Between the engine and rotor gears of an unmanned helicopter, the drive must engage by speed alone. This is the driving half of that clutch.

- It sits on a flat seat on the crankshaft, turning anticlockwise seen from above.
- The crankshaft's 10 mm nose stands 2.5 mm above the seat and has an M5 thread. Two M4 threads lie on an 11.5 mm radius.
- The driven liner has a 49 mm bore, from 1 to 9 mm above the seat; the bell closes at 11 mm.
- Open at the 2,800 rpm idle, gripping by 4,500 rpm.
- It carries 4 N m at 9,300 rpm.
- Friction is about 0.3 and the surroundings are hot.
- Yearly need: 40.

Separate shoes, pins and springs would be many small pieces for a 49 mm bore. I cut two shoes and their springs from one 7 mm steel plate, C45, hardened and tempered so that the necks stay elastic.

The outside is 48.6 mm, which leaves 0.2 mm all round at rest. Each shoe spans about 120° and hangs on a neck 1.8 mm thick. The neck trails and the free end leads, so friction pulls the shoe harder onto the liner. A shoe of about 18 g pushes outward with some 290 N at 9,300 rpm, but only 26 N at idle. I expect contact at 3,900 rpm and 4.7 N m at full speed; both need a test.

A recess 3 mm deep centres the piece on the nose. As the nose is 2.5 mm high, the M5 screw clamps the plate to its seat before it can bottom on the shaft. With a button head, 2.75 mm high, the stack is under 10 mm high, inside the bell. The M4 screws need button heads too: a cap head would reach 11 mm on an M4 and 12 mm on the M5, and touch the bell.

The part in build123d (millimetres):

```python
"""Clutch shoe. Two leading shoes on spring necks, at rest. They reach the liner at 3,900 rpm, and carry 4.7 N m at 9,300."""

import math
from build123d import *

Z = Vector(0, 0, 1)
CLEAR = {2: 2.2, 3: 3.4, 4: 4.5, 5: 5.5}
CLUTCH_T = 7
CLUTCH_D = 49
CLUTCH_BOLT_R = 11.5
SHOE_GAP, SHOE_NECK, SHOE_ARC, SHOE_PILOT = 0.2, 1.8, (35, 157), 3
FAN_BORE = 10.02


def polar(radius, degrees):
    return radius * math.cos(math.radians(degrees)), radius * math.sin(math.radians(degrees))


def pin(d, length, points, along=Z, mode=Mode.ADD):
    """Round bosses from each point on."""
    add([Solid.make_cylinder(d / 2, length, Plane(Vector(*p), z_dir=along)) for p in points], mode=mode)


def drill(d, depth, points, along=Z):
    pin(d, depth, points, along, Mode.SUBTRACT)


def ring_of(radius, count, z=0, start=0):
    return [(*polar(radius, start + 360 * k / count), z) for k in range(count)]


radius = CLUTCH_D / 2 - SHOE_GAP
with BuildPart() as shoe:
    with BuildSketch():
        Circle(radius)
        for root, tip in (SHOE_ARC, [angle + 180 for angle in SHOE_ARC]):
            SlotArc(Edge.make_circle(14, start_angle=root, end_angle=tip + 3), 3.2, mode=Mode.SUBTRACT)
            with Locations(polar(radius - SHOE_NECK - 4, root)):
                Circle(4, mode=Mode.SUBTRACT)
            with Locations(polar(20.5, tip)):
                SlotCenterToCenter(12, 3.2, rotation=tip, mode=Mode.SUBTRACT)
    extrude(amount=CLUTCH_T)
    drill(FAN_BORE, SHOE_PILOT, [(0, 0)])  # centres it on the crankshaft's nose
    drill(CLEAR[5], CLUTCH_T, [(0, 0)])
    drill(4.2, CLUTCH_T, ring_of(CLUTCH_BOLT_R, 2))

result = shoe.part
```
